- Job: backs up the front plate of a screed's chassis where the lifting boom is hinged.
- Datum: the middle of the beam, on the rear face of the 3 mm front plate.
- The boom's two legs push on the plate 187 mm to either side, at the beam's height.
- The foot of a central post pushes at the middle.
- The beam ends against two side plates, whose inner faces are 638 mm apart.
- Load, with the boom's actuator stalled at 6 kN: 3 kN rearward at each leg and 2.2 kN rearward at the middle.
- Room: 80 mm rearward from the plate, 60 mm in height.
- Splashed with concrete, hosed daily.
- 200 a year.

Taken as simply supported at the side plates, the beam sees 3,000 × 0.132 = 396 N m from the legs and 2,200 × 0.638 / 4 = 351 N m from the post. That is 747 N m at the middle.

All of this pushes rearward, so the section has to be deep in that direction. I choose 60 by 30 mm rectangular tube with a 3 mm wall and lay its 60 mm side front to back. With its rounded corners the section modulus is then 7.1 cm³ and the stress about 105 MPa. Turned the other way, the same tube would see over 150 MPa.

S235 is enough and welds easily to both the front plate and the side plates. The tube is sawn to 638 mm with square ends, and needs no other work.

The part in build123d (millimetres):

```python
"""Root beam. Takes the thrust of the arm's legs and of the post's foot.
Drawn from the middle of one end, with z along the beam, x rearward and y up; the brief's datum lies at (-30, 0, 319)."""

from build123d import *

X, Y, Z = Vector(1, 0, 0), Vector(0, 1, 0), Vector(0, 0, 1)
UP = (Align.CENTER, Align.CENTER, Align.MIN)
CUT = Mode.SUBTRACT
TUBE = 30
FRAME_X = 322  # outer faces
FRONT_BEAM_W, FRONT_BEAM_WALL = 60, 3
CHEEK_T = 3
RIVET_HOLE = 9


def at(x, y, z, way=Z, across=None):
    """A place whose z axis points along way."""
    return Plane((x, y, z), across or (Y if abs(way.X) > 0.9 else X), way).location


length = 2 * (FRAME_X - CHEEK_T)
size = (FRONT_BEAM_W, TUBE)
wall = FRONT_BEAM_WALL
holes = ()

with BuildPart() as tube:
    with BuildSketch():
        RectangleRounded(*size, wall + 1)
        RectangleRounded(size[0] - 2 * wall, size[1] - 2 * wall, 1, mode=CUT)
    extrude(amount=length)
    for z in holes:
        with Locations(at(0, 0, z, X)):
            Cylinder(RIVET_HOLE / 2, size[0], align=UP, mode=CUT)

result = tube.part
```
